- Two of these rings, one on each side of a ring magnet, lead its field into magnetic fluid that seals a shaft. We need 600 a year.
- The seal must hold 1.5 bar at 80 °C. The rings work in series, so each must hold 0.75 bar.
- Shaft: magnetic steel, smooth, 24.9 mm. It stands still while the ring turns at up to 60 rpm, and the two must never touch.
- Housing: nonmagnetic, bore 37 mm. It centres the ring, and gas must not pass between them.
- With all errors added, the ring may stand 0.07 mm off the shaft's centre.
- Magnet: SmCo, 36.8 x 27 x 6 mm, magnetised along its axis, flat against one face.
- Spacer against the other face: 36.9 x 34 mm or 31.9 x 29.5 mm. The stack is clamped lengthwise.
- Fluid: PFPE oil with a magnetisation of 36 kA/m.

The ring holds pressure by gathering the fluid on narrow teeth. I estimate a change in flux density of 0.55 T at each, so a tooth holds 36 kA/m x 0.55 T = 20 kPa. Eight teeth hold 1.6 bar when centred. Off centre by 0.07 mm and at 80 °C I expect about 0.9 bar, still to be tested. Six teeth would leave 0.9 x 6/8 = 0.68 bar, which is below the 0.75 needed.

The bore is 25.1 mm, a gap of 0.1 mm, so the teeth still clear the shaft by 0.03 mm at worst. They are 0.3 mm wide, with grooves 1 mm wide and deep that let the field drop between them. This makes the ring 9.4 mm long.

17-4PH carries the flux and resists rust. The ring is turned, then outside and teeth are ground in one holding to keep them concentric.

A groove round the outside leaves 1.15 mm for a 1.5 mm O-ring, 23% of squeeze. Both ends are alike, so the ring fits either way round.

CAD program (FreeCAD, mm):

```python
"""Pole ring."""

import FreeCAD as App
import Part
from FreeCAD import Vector

EDGE = 0.3  # broken edges
FIT = 0.03  # close sliding fit, off the inner piece
BEARING_D = 37
LAND_D = 24.9
GAP = 0.1
POLE_D = BEARING_D - FIT
TEETH, TOOTH_W, GROOVE_W, GROOVE_DEPTH = 8, 0.3, 1, 1  # in each pole ring's bore
GLAND_DEPTH = 1.15
GLAND_W = 2
POLE_BORE, TOOTH_PITCH = LAND_D + 2 * GAP, TOOTH_W + GROOVE_W
POLE_L = TEETH * TOOTH_PITCH - GROOVE_W


def rod(d, start, end):
    return Part.makeCylinder(d / 2, end - start, Vector(0, 0, start))


def ring(d, hole, length, edge=0.0):
    piece = rod(d, 0, length)
    if edge:
        rims = [e for e in piece.Edges if isinstance(e.Curve, Part.Circle)]
        piece = piece.makeChamfer(edge, rims)
    return piece.cut(rod(hole, 0, length))


pole = ring(POLE_D, POLE_BORE, POLE_L, EDGE)
gland = ring(BEARING_D, BEARING_D - 2 * GLAND_DEPTH, GLAND_W)
pole = pole.cut(gland.translated(Vector(0, 0, (POLE_L - GLAND_W) / 2)))
for i in range(TEETH - 1):
    z = i * TOOTH_PITCH
    pole = pole.cut(rod(POLE_BORE + 2 * GROOVE_DEPTH, z + TOOTH_W, z + TOOTH_PITCH))

result = pole
Part.show(result)
```
